- End wall of a sheet guard over a servo motor; it also carries the air-brake controls on its dry side.
- Datum: y rearward from the machine's tilt axis, z up from its table.
- Guard section to close: corners (150, 2) with radius 4, (332, 2) with radius 30, (332, 284) with radius 4, (150, 277). The shell is 2 mm steel.
- On the wet side a cable box covers y 238 to 331, z 137 to 277. Motor plugs pass into it through a rubber grommet for a 70 mm hole in 2 mm sheet.
- A mounting bar joins the dry side along the front edge.
- To carry: a valve (two M3, 35 apart), a pressure switch (two M3, 20 apart), two M5 cable clips, one M4 earth point. Their 6 mm tubes need room to bend.
- Coolant must not get in. 300 a year.

The wall is one flat piece of 2 mm DC01, the same as the shell, so the two weld evenly and the grommet fits. It is laser cut, which puts the outline and all holes in one program, and it is coated after welding.

The controls hang on flush-head clinch studs. A stud fills its hole, so no screw head or leak path shows on the wet side, and the fitter needs to reach only one face.

The 70 mm hole is centred at y 284, z 207, in the middle of the box's footprint. The valve's studs are low down at z 63, with the switch's above it at y 210. Tubes can then curve in the open space behind and over them. The clip studs are at (264, 146) and (187, 210), on the way to the box and to the front. The earth stud is at (226, 166), between them.

CAD program (CadQuery, mm):

```python
"""Inner side. The program's x is the brief's y and its y is the brief's z; its z runs along the tilt axis, from the dry face at -107 to the wet face at -105."""

import cadquery as cq


def panel_studs(*points):
    """Centres of the holes for flush-head studs, from points measured from the brake valve's place on the wall."""
    y, z = PANEL
    return [(y + u, z + v) for u, v in points]


BASE_HALF = 150
SHEET = 2
GUARD_RIGHT = -107
GUARD_BACK = 332
GUARD_LOW = 2
GUARD_EAVES = 277
GUARD_TOP = 284
GUARD_R = 30
GUARD_SIDES = [(BASE_HALF, GUARD_LOW), (GUARD_BACK, GUARD_LOW), (GUARD_BACK, GUARD_TOP), (BASE_HALF, GUARD_EAVES)]
GROMMET_HOLE = 70
CABLE_WAYS = [(284, 207)]
PANEL = (200, 54)
SWITCH_AT = (3, 74.5)
VALVE_HOLES = [(x, 9) for x in (-17.5, 17.5)]
SWITCH_HOLES = [(x, 7) for x in (-10, 10)]
VALVE_STUDS = panel_studs(*VALVE_HOLES)
SWITCH_STUDS = panel_studs(*[(SWITCH_AT[0] + y, SWITCH_AT[1] + x) for x, y in SWITCH_HOLES])
CLIP_STUDS = panel_studs((64, 92), (-13, 156))
BOND_STUDS = panel_studs((26, 112))

result = (
    cq.Workplane("XY", origin=(0, 0, GUARD_RIGHT))
    .polyline(GUARD_SIDES)
    .close()
    .extrude(SHEET)
    .edges("|Z and <X and <Y")
    .fillet(4)
    .edges("|Z and >X and <Y")
    .fillet(GUARD_R)
    .edges("|Z and >X and >Y")
    .fillet(4)
    .faces(">Z")
    .workplane(origin=(0, 0, 0))
    .pushPoints(CABLE_WAYS)
    .hole(GROMMET_HOLE)
    .pushPoints(VALVE_STUDS + SWITCH_STUDS)
    .hole(3)
    .pushPoints(CLIP_STUDS)
    .hole(5)
    .pushPoints(BOND_STUDS)
    .hole(4)
)
```
